At each end of a drone's side booms, one part must hold a motor, house its electronics and join the boom: 400 a year. The datum is the centre of the motor's foot. The foot has four M4 threads on a 40 mm circle round a 24 mm bore; the shaft ends 0.8 mm below the foot's face, and the motor's 87 mm rotor turns from 3 mm above it. The boom, a 35 mm tube, has its axis in that face's plane and ends 50 mm out. Underneath go a speed controller, 50 mm across and 13 mm high, held by the motor's screws, and a lamp board of 82 mm with an 87 mm cover on three M3 screws at 37 mm radius. Three motor leads come down at 36.5 mm radius. Thrust is 83 N and torque 3.1 N m, and rain enters through the motor, which leans 8 degrees.

Motor above, electronics below and a tube at the side suggest a cup that is open downward, with a socket on its rim. It is milled from 6061, which also draws heat from the controller under its 3 mm plate. The cup is 88 mm across and 20 mm high with 2 mm walls, just enough for controller and lamp board.

The socket is bored 35.2 mm for a bonded depth of 42 mm, with one rivet hole. Above the plate it begins 46 mm from the axis, so the rotor, 43.5 mm in radius, turns 2.5 mm clear.

A pilot 23.9 mm across and 0.8 mm high centres the motor. A well inside it leaves room for the shaft's end, but would collect rain. Two crossed grooves, 4 mm wide and 1.4 mm deep, therefore lead out under the motor's foot, and the lean drains them. A 17 x 7.5 mm slot passes the motor leads, and a 13 mm hole the feed from the boom.

The model, in CadQuery:

```python
"""End pod."""

import math
import cadquery as cq

SLEEVE_D, SLEEVE_BORE, RIVET_HOLE = 39, 35.2, 3.3
POD_D, POD_H, POD_WALL, POD_PLATE = 88, 20, 2, 3
POD_NECK, POD_SEAT, POD_REACH, POD_PIN = 46, 50, 92, 74
POD_WAY_D, POD_WAY_Z, POD_PILOT_H, POD_WELL = 13, -9.8, 0.8, (20, 2.2)
POD_DRAIN_L, POD_DRAIN_W, POD_DRAIN_TURNS = 80, 4, (70, 160)  # two crossed grooves under the motor let rain out of the well and the motor's foot
END_POD = (0,)
EARTH_SCREW_Z = -5.5
LEAD_R = 36.5
LEAD_SLOT = (17, 7.5)
MOTOR_SCREW_R = 20  # motor foot, 4 x M4 on a 40 circle
LAMP_SCREW_R = 37
LAMP_BOSS_D = 9
LAMP_TURN = 210
BOARD_T = 1.6
PHASE_PLUG = (-90, 16, 6, 17.5)
BEARING_D = 24
PITCH = {3: 0.5, 4: 0.7, 5: 0.8}
CLEAR = {3: 3.4, 4: 4.5, 5: 5.5}


def polar(r, angle):
    return r * math.cos(math.radians(angle)), r * math.sin(math.radians(angle))


def tapped(place, d, depth):
    thread = place.circle(d / 2).extrude(depth)
    drill = place.circle((d - PITCH[d]) / 2).extrude(depth + 3 * PITCH[d])
    return thread.union(drill)


def radial(r, z, angle=0):
    """A place on a cylinder about z, facing inward."""
    x, y = polar(1, angle)
    return cq.Workplane(cq.Plane(origin=(r * x, r * y, z), xDir=(0, 0, 1), normal=(-x, -y, 0)))


MOTOR_SCREWS = [polar(MOTOR_SCREW_R, 45 + 90 * k) for k in range(4)]
LAMP_BOSSES = [polar(LAMP_SCREW_R, LAMP_TURN + 120 * k) for k in range(3)]
EARTH_SCREW = radial(POD_D / 2, EARTH_SCREW_Z, LAMP_TURN)  # the pod's bonding point


def pod_body(sockets):
    body = cq.Workplane("XY").circle(POD_D / 2).extrude(-POD_H)
    for angle in sockets:
        neck = (
            cq.Workplane("XY")
            .center(POD_NECK / 2, 0)
            .rect(POD_NECK, SLEEVE_D)
            .extrude(-POD_H)
            .rotate((0, 0, 0), (0, 0, 1), angle)
        )
        body = body.union(neck)
    return (
        body.edges("|Z")
        .filter(lambda e: abs(math.hypot(e.Center().x, e.Center().y) - POD_D / 2) < 0.01 and abs(e.Center().y) > 1)
        .fillet(5.5)
    )


def pod_room():
    floor = cq.Workplane("XY", origin=(0, 0, -POD_H))
    bosses = (
        floor.polarArray(LAMP_SCREW_R + LAMP_BOSS_D / 2, 0, 360, 3)
        .slot2D(2 * LAMP_BOSS_D, LAMP_BOSS_D)
        .extrude(POD_H - POD_PLATE)
    )
    return (
        floor.circle(POD_D / 2 - POD_WALL)
        .extrude(POD_H - POD_PLATE)
        .cut(bosses)
        .edges("|Z")
        .filter(lambda e: math.hypot(e.Center().x, e.Center().y) > POD_D / 2 - POD_WALL - 0.01)
        .fillet(3.3)
        .rotate((0, 0, 0), (0, 0, 1), LAMP_TURN)
    )


def pod(sockets):
    """A cup, open below, for the speed controller and the lamp, with a socket for each boom tube."""
    part = pod_body(sockets).union(cq.Workplane("XY").circle(BEARING_D / 2 - 0.05).extrude(POD_PILOT_H))

    pilot_top = cq.Workplane("XY", origin=(0, 0, POD_PILOT_H))
    part = part.cut(pilot_top.circle(POD_WELL[0] / 2).extrude(-POD_WELL[1]))  # room for the shaft's end
    for angle in POD_DRAIN_TURNS:
        part = part.cut(pilot_top.slot2D(POD_DRAIN_L, POD_DRAIN_W, angle).extrude(-POD_WELL[1]))

    for angle in sockets:
        mouth = radial(POD_REACH, 0, angle)
        part = (
            part.union(mouth.circle(SLEEVE_D / 2).extrude(POD_REACH - POD_NECK))
            .cut(mouth.circle(SLEEVE_BORE / 2).extrude(POD_REACH - POD_SEAT))
            .cut(mouth.circle(SLEEVE_BORE / 2 + 0.4).extrude(0.4, taper=45))
            .cut(radial(POD_SEAT, POD_WAY_Z, angle).circle(POD_WAY_D / 2).extrude(12))
            .cut(
                cq.Workplane("XY", origin=(*polar(POD_PIN, angle), SLEEVE_D / 2))
                .circle(RIVET_HOLE / 2)
                .extrude(-5)
            )
        )

    part = part.cut(pod_room())
    part = part.cut(cq.Workplane("XY", origin=(0, 0, -POD_H)).circle(POD_D / 2 - POD_WALL).extrude(BOARD_T))
    for x, y in LAMP_BOSSES:
        part = part.cut(tapped(cq.Workplane("XY", origin=(x, y, BOARD_T - POD_H)), 3, 8))
    part = part.cut(tapped(EARTH_SCREW, 3, 6))
    part = part.cut(cq.Workplane("XY").pushPoints(MOTOR_SCREWS).circle(CLEAR[4] / 2).extrude(-POD_PLATE))
    return part.cut(
        cq.Workplane("XY").pushPoints([polar(LEAD_R, PHASE_PLUG[0])]).slot2D(*LEAD_SLOT).extrude(-POD_PLATE)
    )


result = pod(END_POD)
```
